Design the back of a wide wooden drawer. It closes the box, and it is also what catches when the drawer is pulled out too far.

Datum: mid-width, the back's inner face, the running plane under the drawer's sides. The sides are 14 mm thick with outer faces at ±433 mm, and their tops are at 164.5 mm. Each ends in six dovetails, 10 mm long, 16 mm wide at the tip with 14° flanks, pitch 26.9 mm, the lowest centred at 15 mm. A 6 mm plywood bottom, its underside at 11.7 mm, enters 5.5 mm.

Two catches, each 20 mm wide with a half-round lower end, meet the inner face at ±396 mm, between 153.5 mm height and the upper edge. Together they take 200 N, and one alone may take it all.

Behind the drawer the chest's back panel is 22 mm from the datum face. The back passes over a rail level with the running plane. 400 a year.

The catches press close to the corners, only 23 mm inside the sides, so the long middle of the board hardly bends and can be light.

Pine of 14 mm is enough. The 10 mm dovetail sockets leave 4 mm of wood outside them, and the drawer keeps 8 mm of air to the chest's back panel. If one catch takes everything, its half-round end presses on about 177 mm²: 200 / 177 = 1.1 MPa, which pine bears across the grain.

The board is 866 mm long. Its upper edge is level with the sides, at 164.5 mm, so the catches get their full 11 mm. Its lower edge is 1 mm above the running plane: the sides alone slide, and the back cannot scrape on the rail.

Sockets are cut by machine, with ends rounded to the dovetail cutter. The groove for the bottom is 6.6 mm high and 6 mm deep, and ends inside the lowest sockets, where the tails cover it.

CAD program (CadQuery, mm):

```python
"""Drawer back. Inner face at y = 0, looking along +y."""

import math
import cadquery as cq

CASE_W = 964
POST = 48
HALF = CASE_W / 2 - POST
GROOVE_W = 6.6  # takes EN 315 plywood, which is 5.4 to 6.4 thick
SIDE_T = 14
BACK_T = 14
RELIEF = 1
BOX_HALF = HALF - 1
BOX_H = 164.5
TAIL_W = 16
TAIL_L = 10
TAIL_ANGLE = 14
TAIL_PITCH = 26.9
TAILS = 6
TAIL_Z = [BOX_H / 2 + TAIL_PITCH * (k - (TAILS - 1) / 2) for k in range(TAILS)]
BOTTOM_Z, BOTTOM_D = TAIL_Z[0], 6  # the bottom's groove runs out in the lowest dovetail


def dovetail(width):
    """Narrow at y = 0, full width at its tip, -TAIL_L; round at the origin, and running out along +x."""
    tip = width / 2
    neck = tip - TAIL_L * math.tan(math.radians(TAIL_ANGLE))
    straight = (
        cq.Workplane("YZ")
        .polyline([(0, -neck), (0, neck), (-TAIL_L, tip), (-TAIL_L, -tip)])
        .close()
        .extrude(SIDE_T - TAIL_W / 2)
    )
    end = (
        cq.Workplane("YZ")
        .polyline([(0, 0), (0, neck), (-TAIL_L, tip), (-TAIL_L, 0)])
        .close()
        .revolve(180, (0, 0), (-1, 0))
    )
    return straight.union(end)


TAIL_X = BOX_HALF - SIDE_T + TAIL_W / 2

back = (
    cq.Workplane("XY")
    .box(2 * BOX_HALF, BACK_T, BOX_H - RELIEF, centered=(True, False, False))
    .translate((0, -BACK_T, RELIEF))
)

# Dovetail sockets at both ends
right = dovetail(TAIL_W)
left = right.rotate((0, 0, 0), (0, 1, 0), 180)
for z in TAIL_Z:
    back = back.cut(right.translate((TAIL_X, 0, z))).cut(left.translate((-TAIL_X, 0, z)))

bottom_groove = (
    cq.Workplane("XZ", origin=(0, 0, BOTTOM_Z))
    .rect(2 * TAIL_X, GROOVE_W)
    .extrude(BOTTOM_D)
)

result = back.cut(bottom_groove)
```
